What holds the bow lamp of an underwater vehicle to its camera frame? That's your part, one each side.

The frame is a 6 mm aluminium plate with two 4.5 mm holes, 9 mm apart, lying along the lamp's line of sight. The lamp's axis runs parallel to the plate, 20 mm out from its outer face. The lamp has a straight neck, 16 mm across and 23 mm long, centred near the two holes. A standard cap, 36 by 18 mm with a 16 mm half-round seat, closes over the neck; its two M4 screws stand 26 mm apart, across the lamp, and reach 9 mm past the neck's axis.

The lamp must come out without disturbing the plate's screws, and must keep its aim when the face, 70 mm ahead, gets a 50 N knock. Sea water, 60 a year.

The part fills the space between plate and lamp, so it is a small block matching the cap: 36 by 18 mm, with corners of 3 mm. Its 18 mm length fits the 23 mm neck.

A half-round seat of 16 mm is cut by a ball mill. The block ends 0.5 mm short of the lamp's axis, so the cap's screws close on the neck and not on metal.

Two M4 threads from the front take the cap, and two from the back take the plate's screws. Lamp and plate therefore come apart separately. Under the seat 12 mm of metal remain, enough for 7.5 mm of blind thread.

The knock makes 3.5 N m. Tipping over the block's edge, the farther back screw sees about 3,500 × 13.5 / (13.5² + 4.5²) = 233 N.

That is a knock square to the plate. One along the plate, across the lamp, is worse: it turns the block on its two back screws, and the 4.5 mm holes leave them play, so only friction keeps the aim. The front screw must hold 3,500 / 9 + 50 / 2 = 414 N. At a friction of 0.15 that takes 414 / 0.15 = 2,760 N of clamping, about 70% of the yield load of a stainless M4 of class 70. Tighten both to 0.2 × 4 × 2,760 = 2,200 N mm, or 2.2 N m. There is little to spare: if the block slips, the lamp can swing by some 3°.

6061-T6, milled and black anodised, suits the aluminium plate.

The part in build123d (millimetres):

```python
"""Lamp saddle.

The origin is on the lamp's axis, midway between the plate's two holes. x runs along the lamp
and z away from the plate, whose outer face is at z = -20.
END_PLATE_X and LAMP_AT are places on the whole vehicle; only their distance across it counts here.
"""

import math
from build123d import *

UP, DOWN = (0, 0, 1), (0, 0, -1)
PITCH = {2: 0.4, 3: 0.5, 4: 0.7, 5: 0.8, 6: 1, 8: 1.25}  # ISO metric coarse
SPLIT = 0.5  # each half of a clamp ends this far short of the axis
BAR_D = 16
BAR_CAP_SIZE = (18, 36, 3)
BAR_CAP_SCREWS = [(0, 13), (0, -13)]
END_PLATE_X, END_PLATE_T = 134, 6
LAMP_AT = (160, -306, 217)
LAMP_SADDLE_SCREWS = [(4.5, 0), (-4.5, 0)]


def outline(corners, plane=Plane.XY):
    """The face inside the corners, rounded and chamfered as they say."""
    with BuildSketch() as sketch:
        with BuildLine():
            Polyline(*[corner[:2] for corner in corners], close=True)
        make_face()
        for u, v, size in (corner for corner in corners if len(corner) == 3):
            vertex = sketch.vertices().sort_by_distance((u, v, 0))[0]
            if size > 0:
                fillet(vertex, size)
            else:
                chamfer(vertex, -size)
    return plane * sketch.sketch


def half_section(corners):
    return outline(corners, Plane.XZ)


def level(spots, z):
    return [(x, y, z) for x, y in spots]


def cut_holes(corners, spots, way):
    with BuildPart() as cutter:
        revolve(half_section(corners), Axis.Z)
    add([Plane(spot, z_dir=way) * cutter.part for spot in spots], mode=Mode.SUBTRACT)


def tap(spots, way, d, depth):
    """Blind tapped holes; the tap drill goes three pitches deeper."""
    core, floor = (d - PITCH[d]) / 2, depth + 3 * PITCH[d]
    cut_holes([(0, 0), (d / 2, 0), (d / 2, depth), (core, depth), (core, floor), (0, floor + core * math.tan(math.radians(20)))], spots, way)


back = END_PLATE_X + END_PLATE_T - LAMP_AT[0]
with BuildPart() as saddle:
    with BuildSketch(Plane.XY.offset(back)):
        RectangleRounded(*BAR_CAP_SIZE)
    extrude(amount=-back - SPLIT)
    Cylinder(BAR_D / 2, 40, rotation=(0, 90, 0), mode=Mode.SUBTRACT)
    tap(level(BAR_CAP_SCREWS, -SPLIT), DOWN, 4, 10)
    tap(level(LAMP_SADDLE_SCREWS, back), UP, 4, 7.5)

result = saddle.part
```
